A drone's pump tray hangs on four of these, 139.4 mm below the underside of its frame plate. At the top, each passes a 5.5 mm hole in the 2.28 mm plate and meets an M5 thread above it, of which the lowest 9.9 mm is free; at the bottom, an M5 × 12 screw comes up through the 1.52 mm tray floor. Tray and pumps weigh about 1.1 kg, which puts 11 N on each post in a 4 g landing, the place is wet with spray, and the maker needs 1,200 a year.

At 11 N the load hardly matters: even the narrowest neck, 3.8 mm across, sees 1 MPa. The threads and a spanner set the size.

I turn the post from 6061-T6 hexagon bar, 7.94 mm across flats. That leaves 1.5 mm of wall round an M5 thread, and the flats let a spanner tighten the post without a separate feature.

- **Top:** an M5 stud, 10 mm long. After the 2.28 mm plate, 7.7 mm enters the thread above, which stays short of the 9.9 mm limit. A 2 mm relief at its root lies within the plate, so the shoulder seats fully.
- **Bottom:** an M5 thread 14 mm deep. The tray screw reaches 10.5 mm into it and can't bottom.
- **Body:** 139.4 mm between shoulders, which alone sets the tray's height.

The bar is anodised, with its threads masked.

The model, in build123d:

```python
"""Tray post. A hexagon spacer with an M5 stud on top and an M5 hole below.

Its lower end, on the tray's floor, is at z = 0; the frame plate's underside is at z = POST_L.
"""

from build123d import *

PITCH = {3: 0.5, 4: 0.7, 5: 0.8, 6: 1.0, 8: 1.25}
ARM_Z = 398
PLATE_T = 2.28
FRAME_GAP = 47.625
FLOOR_Z = ARM_Z - FRAME_GAP / 2
BELLY_Z = FLOOR_Z - PLATE_T
SHEET_T = 1.52
TRAY_Z = 231
POST_D = 7.938
TRAY_FLOOR = TRAY_Z + SHEET_T
FLIP = Rot(180, 0, 0)


def turned(profile):
    """The solid that a profile of (radius, z) corners sweeps about z."""
    with BuildPart() as solid:
        with BuildSketch(Plane.XZ):
            Polygon(*profile, align=None)
        revolve(axis=Axis.Z)
    return solid.part


def tapped_hole(size, depth):
    """A blind thread that goes down from z = 0, with its deeper tapping hole."""
    core, end = (size - PITCH[size]) / 2, depth + 3 * PITCH[size]
    return turned([(0, 0), (size / 2, 0), (size / 2, -depth), (core, -depth), (core, -end), (0, -end - 0.6 * core)])


POST_L, POST_THREAD, POST_STUD, POST_RELIEF = BELLY_Z - TRAY_FLOOR, 14, 10, (3.8, 2)

neck, end = POST_RELIEF[0] / 2, POST_L + POST_STUD
with BuildPart() as post:
    with BuildSketch():
        RegularPolygon(POST_D / 2, 6, major_radius=False)
    extrude(amount=POST_L)
    add(turned([(0, POST_L), (neck, POST_L), (neck, POST_L + POST_RELIEF[1]), (2.5, POST_L + POST_RELIEF[1]), (2.5, end - 0.6), (1.9, end), (0, end)]))
    with Locations(FLIP):
        add(tapped_hole(5, POST_THREAD), mode=Mode.SUBTRACT)

result = post.part
```
